This piece joins a robot arm to its lift, inside a column with a fixed front cover. Datum: mounting faces of four guide blocks f = 0, forward positive; x = 0 mid-column; z = 0 arm axis.

Blocks: 44 mm wide, x = ±40, z = 43 and -35, M5 threads on 32 x 36 mm. Ball screw, 20 mm, at f = 18. Its nut has a 36 x 47 mm body and four M5 holes on a 47 mm circle, 30° either side of the x direction, and enters from below. The arm's plate, 174 x 148 mm, has its back at f = 57 and M5 holes at x = ±79, z = 0, ±50, ±67.

The cover's edges are at x = ±70, back at f = 42.3. Guard strips reach f = 34.7 and, inside, x = ±63. You pass between strips and cover. A cable bracket mounts on the right, flat at x = 87, with M3 screws at f = 34, z = -3 and -23, and a 6 x 3 mm magnet faces left at f = 4.5, z = -27.5.

The arm tilts the plate with up to 210 N m. 100 a year.

Everything must stay square to the guide blocks, so I mill one piece from 6061-T6 and cut all the block seats in the first set-up.

The body is 124 mm wide and, at the blocks, 41 mm thick, 1 mm clear of each guard strip. From it, necks 5.5 mm thick pass through the 7.6 mm slots to cheeks outside the cover, and these carry the plate.

The necks are the weak section. Over 148 mm of height, 210 N m gives 6 x 210,000 / 148² / 2 = 29 N/mm at the ends. At a 17 mm lever to the plate's screws that bends them to about 97 MPa, well within 6061-T6.

Sixteen M5 screws hold the blocks; their heads sink 26 mm, which leaves 15 mm to clamp. The nut's bore is 36 mm and 50 deep from below, with 24 mm clearance for the screw above it. The magnet sits in a blind hole in the left side, with 1.5 mm of wall between it and the guide blocks' face.

The model, in build123d:

```python
"""Slide. x = 0 is mid-column and z = 0 the arm's axis, but y runs backward, with the guide blocks' faces at y = -100: f = -100 - y.
Its cheeks reach round both edges of the front cover, on necks that pass the guard strips."""

from math import acos, cos, radians, sin, tan
from build123d import *

PITCH = {2: 0.4, 2.5: 0.45, 3: 0.5, 4: 0.7, 5: 0.8, 6: 1, 8: 1.25}
TAP_DRILL = {2: 1.6, 2.5: 2.05, 3: 2.5, 4: 3.3, 5: 4.2, 6: 5, 8: 6.8}
CLEAR = {2: 2.4, 2.5: 2.9, 3: 3.4, 4: 4.5, 5: 5.5, 6: 6.6, 8: 9}
COUNTERBORE = {2: 4.3, 2.5: 5.2, 3: 6.5, 4: 8, 5: 10, 6: 11, 8: 15}
LEAD_IN = 0.5
UP = (0, 0, 1)
DOWN = (0, 0, -1)
RIGHT = (1, 0, 0)
LEFT = (-1, 0, 0)
FRONT = (0, -1, 0)
SIDES = (1, -1)
ABOVE, BELOW = (Align.CENTER, Align.CENTER, Align.MIN), (Align.CENTER, Align.CENTER, Align.MAX)
GUIDE_X = 40
GUIDE_Y = -70
LIFT_Z, LIFT_RANGE = 1277, (-830, 170)  # height of the arm's axis above the floor, as drawn; 1000 mm of stroke
PLATE_X, PLATE_Z, PLATE_Y, PLATE_T = 87, 74, -167, 10
CHEEK_IN, CHEEK_BACK, SLIDE_FRONT, SLIDE_X = 71.5, -128, -141, 62
NECK_T = 5.5
NECK_Y = SLIDE_FRONT + NECK_T
PLATE_SCREW_X, PLATE_SCREW_ZS = 79, (-67, -50, 0, 50, 67)
BLOCK_H = 30
BLOCK_ZS = (43, -35)
SCREW_Y = -118
SCREW_D = 20
NUT_D = 36
NUT_PCD = 47
CHAIN_BRACKET_T = 3
HANGER_LOW = 1242
HANGER_TOP = 1282
OVERRUN = 2
MAGNET_D, MAGNET_T, MAGNET_WALL, SENSOR_LEAD = 6, 3, 1.5, 7.5  # the magnet trips a sensor 7.5 before it passes that sensor's middle
UPPER_SENSOR = (54, 72, 1429)  # stand-out, length, height
MAGNET_Z = UPPER_SENSOR[2] - SENSOR_LEAD - OVERRUN - LIFT_RANGE[1] - LIFT_Z


def polar(r, angle):
    return r * cos(radians(angle)), r * sin(radians(angle))


def outline(plane, *points):
    """A closed sketch through points (u, v), or (u, v, radius) for a rounded corner."""
    corners = []
    for k, point in enumerate(points):
        here = Vector(point[:2])
        if len(point) == 2 or not point[2]:
            corners.append([here])
            continue
        a, b = ((Vector(points[j % len(points)][:2]) - here).normalized() for j in (k - 1, k + 1))
        half, r = acos(a.dot(b)) / 2, point[2]
        corners.append([here + a * (r / tan(half)), here + (a + b).normalized() * (r / sin(half) - r), here + b * (r / tan(half))])
    with BuildSketch(plane) as sketch:
        with BuildLine():
            for corner, following in zip(corners, corners[1:] + corners[:1]):
                if len(corner) == 3:
                    ThreePointArc(*corner)
                if (corner[-1] - following[0]).length > 1e-6:
                    Line(corner[-1], following[0])
        make_face()
    return sketch.sketch


def mirrored(*points):
    """The right half of an outline, followed by its left half."""
    return [*points, *((-p[0], *p[1:]) for p in reversed(points))]


def sweep_between(sketch, way, start, end, mode=Mode.ADD):
    """Extrudes a sketch that lies in a main plane from start to end along way."""
    extrude(Pos(Vector(way) * start) * sketch, amount=end - start, dir=way, mode=mode)


def rod(d, low, high, mode=Mode.ADD):
    with Locations((0, 0, low)):
        Cylinder(d / 2, high - low, align=ABOVE, mode=mode)


def spots(way, *points):
    """Places for screws and their holes; way points out of the face."""
    return [Location(Plane(p, z_dir=way)) for p in points]


def circle_spots(way, pcd, z, angles):
    return spots(way, *((*polar(pcd / 2, a), z) for a in angles))


def sunk(places, depth):
    return [p * Pos(0, 0, -depth) for p in places]


def drilled(places, d, depth, lead=0.0):
    with Locations(*sunk(places, -lead)):
        Cylinder(d / 2, depth + lead, align=BELOW, mode=Mode.SUBTRACT)


def tapped(places, m, depth):
    """A blind thread, with the tap drill three pitches deeper."""
    drilled(places, m, depth)
    drilled(places, TAP_DRILL[m], depth + 3 * PITCH[m])


def counterbored(places, m, sink, depth):
    drilled(places, CLEAR[m], depth)
    drilled(places, COUNTERBORE[m], sink)


HANGER_SPOTS = spots(RIGHT, *((PLATE_X + CHAIN_BRACKET_T, -134, z) for z in (HANGER_LOW + 12, HANGER_TOP - 8)))
PLATE_SPOTS = spots(FRONT, *((i * PLATE_SCREW_X, PLATE_Y, z) for i in SIDES for z in PLATE_SCREW_ZS))
SLIDE_BACK = GUIDE_Y - BLOCK_H
BLOCK_SPOTS = spots(FRONT, *((i * GUIDE_X + u * 16, SLIDE_FRONT, z + v * 18) for i in SIDES for z in BLOCK_ZS for u in SIDES for v in SIDES))
NUT_SPOTS = circle_spots(DOWN, NUT_PCD, -10, (30, 150, 210, 330))
MAGNET_SPOT = spots(LEFT, (-SLIDE_X, SLIDE_BACK - MAGNET_WALL - MAGNET_D / 2, MAGNET_Z))[0]  # read through the column's wall
BLOCK_SINK = 26

face = PLATE_Y + PLATE_T
with BuildPart() as slide:
    sweep_between(outline(Plane.XY, *mirrored((CHEEK_IN, SLIDE_FRONT), (CHEEK_IN, face), (PLATE_X, face), (PLATE_X, CHEEK_BACK), (CHEEK_IN, CHEEK_BACK), (CHEEK_IN, NECK_Y),
                                              (SLIDE_X, NECK_Y), (SLIDE_X, SLIDE_BACK), (16, SLIDE_BACK), (16, SLIDE_BACK + 5))), UP, -PLATE_Z, PLATE_Z)
    with Locations((0, SCREW_Y)):
        rod(SCREW_D + 4, -PLATE_Z, PLATE_Z, Mode.SUBTRACT)
        rod(NUT_D, -PLATE_Z, 50 - PLATE_Z, Mode.SUBTRACT)
        with Locations((0, 0, -PLATE_Z)):
            Cone(NUT_D / 2 + LEAD_IN, NUT_D / 2, LEAD_IN, align=ABOVE, mode=Mode.SUBTRACT)
    tapped([Pos(0, SCREW_Y, 10 - PLATE_Z) * p for p in NUT_SPOTS], 5, 10)
    counterbored(BLOCK_SPOTS, 5, BLOCK_SINK, SLIDE_BACK - SLIDE_FRONT)
    tapped(sunk(PLATE_SPOTS, PLATE_T), 5, 12)
    tapped([Pos(0, 0, -LIFT_Z) * p for p in sunk(HANGER_SPOTS, CHAIN_BRACKET_T)], 3, 7)
    drilled([MAGNET_SPOT], MAGNET_D + 0.1, MAGNET_T)

result = slide.part
```
